Twelve of these hold a drone's battery deck 48 mm above the plate below it, so 3,000 are needed a year. Each stands between 4.2 mm holes in the two plates and takes an M4 screw at either end. The lower screw reaches 7.3 mm in and the upper one 8.1 mm, or 9.1 mm at the two places where it also holds an antenna mast. The batteries press on the deck with 100 N at full thrust, and the aircraft vibrates and works outdoors.

The length is fixed at 48 mm, which leaves the diameter and the threads to choose. I turn it from 5/16 inch (7.94 mm) bar in aluminium 6061-T6 and leave the outside at bar size, so only the ends are worked. It is then anodised against damp.

Both ends are tapped M4 for 11 mm in holes drilled 14 mm deep. The longest screw reaches 9.1 mm, so no screw bottoms before it clamps, and the ends are alike, so the piece cannot go in upside down. Round the thread, 2 mm of wall remains. Even if one standoff took all 100 N, the stress would be 100 / 37 mm² = 2.7 MPa. The 0.3 mm chamfers take off the burr and leave a flat ring that bears on the plate round its hole.

The part in build123d (millimetres):

```python
"""Standoff."""

from build123d import *

BAY = 48
STANDOFF_D, STANDOFF_THREAD, STANDOFF_DRILLED = 7.94, 11, 14  # 5/16 inch bar
ABOVE = (Align.CENTER, Align.CENTER, Align.MIN)
DRILL_POINT = 0.3  # length of a 118 degree point over the drill's diameter


def section(points):
    """A half section (radius, height) to revolve about z."""
    return Plane.XZ * Face(Wire.make_polygon(points))


def blind_hole(d, depth, start=0, way=-1):
    return [(0, start), (d / 2, start), (d / 2, start + way * depth), (0, start + way * (depth + DRILL_POINT * d))]


def tapped_hole(d, core, thread, drilled, start=0, way=-1):
    return [(0, start), (d / 2, start), (d / 2, start + way * thread), (core / 2, start + way * thread), *blind_hole(core, drilled, start, way)[2:]]


with BuildPart() as standoff:
    Cylinder(STANDOFF_D / 2, BAY, align=ABOVE)
    chamfer(standoff.edges().filter_by(GeomType.CIRCLE), 0.3)
    for start, way in ((0, 1), (BAY, -1)):
        revolve(section(tapped_hole(4, 3.3, STANDOFF_THREAD, STANDOFF_DRILLED, start, way)), Axis.Z, mode=Mode.SUBTRACT)

result = standoff.part
```
